Oily steel chips arrive at the top of a conveyor, dragged over a fixed 2 mm stainless sheet by magnets that run beneath it. The sheet ends in a lip 1,197 mm above the floor, where it points downward at 70° to the horizontal. From there the chips must drop into a bin.

The bins are up to 850 mm high, and the outlet should end no more than 150 mm above the rim so that chips don't scatter. The conveyor's side plates are 164 mm apart inside. Your piece stays on the sheet and has to lift out between them with it when the chain is serviced. The chips are slightly magnetised by then. Make 24 a year.

This is an open channel that carries on from the lip at the same 70°. Its floor is 2 mm thick, like the sheet above, so the two meet flush and chips find no step to hang on.

Length follows from the bin: 240 mm x sin 70° = 226 mm of drop, which puts the outlet about 970 mm above the floor and 120 mm over the tallest bin. The channel is 162 mm wide outside, leaving 1 mm per side when it lifts out. Sides 28 mm high inside keep the chips together.

I choose stainless 304 because it is practically non-magnetic. Mild steel would hold the magnetised chips. It also welds directly to the stainless lip and needs no paint for chips to wear off. The blank is laser cut and bent twice, with 2 mm inside radii.

The model, in build123d:

```python
"""Chip chute. The origin is on the lip, in the middle of the floor's upper face: x across, y out from the floor, z down along the channel."""

from build123d import *

X, Y, Z = Vector(1, 0, 0), Vector(0, 1, 0), Vector(0, 0, 1)
HERE = Location()
SHEET, PLATE = 2.5, 3
CONVEYOR_X = (330, 500)


def size(span):
    return span[1] - span[0]


def within(span, margin):
    return span[0] + margin, span[1] - margin


def spot(place, *point):
    """Where a point of a placed piece lies in the machine."""
    return (place * Pos(*(point or (0, 0, 0)))).position


def heading(place, way=Z):
    return spot(place, *way) - spot(place)


def outline(plane, points):
    """A closed sketch through (u, v), or (u, v, radius) at a round corner."""
    with BuildSketch(plane) as sketch:
        Polygon(*[tuple(p)[:2] for p in points], align=None)
        for u, v, r in (p for p in points if isinstance(p, tuple) and len(p) == 3 and p[2]):
            fillet(sketch.vertices().sort_by_distance((u, v, 0))[0], r)
    return sketch.sketch


def across(axis, at):
    """The sketch plane square to an axis: (y, z) for X, (x, z) for Y, (x, y) for Z."""
    return Plane.YZ.offset(at) if axis is X else Plane.XZ.offset(-at) if axis is Y else Plane.XY.offset(at)


def prism(axis, span, points, mode=Mode.ADD, at=HERE):
    plane = Plane(at * across(axis, min(span)).location)
    extrude(outline(plane, points), abs(size(span)), dir=heading(at, axis), mode=mode)


def band(points, t):
    """The section of a bent strip that lies left of a line of (u, v), or (u, v, inside radius) where that isn't t."""
    line = [Vector(*tuple(p)[:2]) for p in points]
    ways = [(b - a).normalized() for a, b in zip(line, line[1:])]
    right, left = [], []
    for k, p in enumerate(line):
        a, b = ways[max(k - 1, 0)], ways[min(k, len(ways) - 1)]
        q = p + Z.cross(a + b) * (t / (1 + a.dot(b)))
        r = points[k][2] if isinstance(points[k], tuple) and len(points[k]) == 3 else t
        radii = (0, 0) if a is b else (r + t, r) if a.cross(b).Z > 0 else (r, r + t)
        right.append((p.X, p.Y, radii[0]))
        left.append((q.X, q.Y, radii[1]))
    return right + left[::-1]


def strip(axis, span, points, t=SHEET):
    prism(axis, span, band(points, t))


half = size(within(CONVEYOR_X, PLATE + 1)) / 2  # it lifts out between the conveyor's side plates, with the sheet
with BuildPart() as chute:
    strip(Z, (0, 240), [(-half, 28), (-half, -2), (half, -2), (half, 28)], 2)

result = chute.part
```
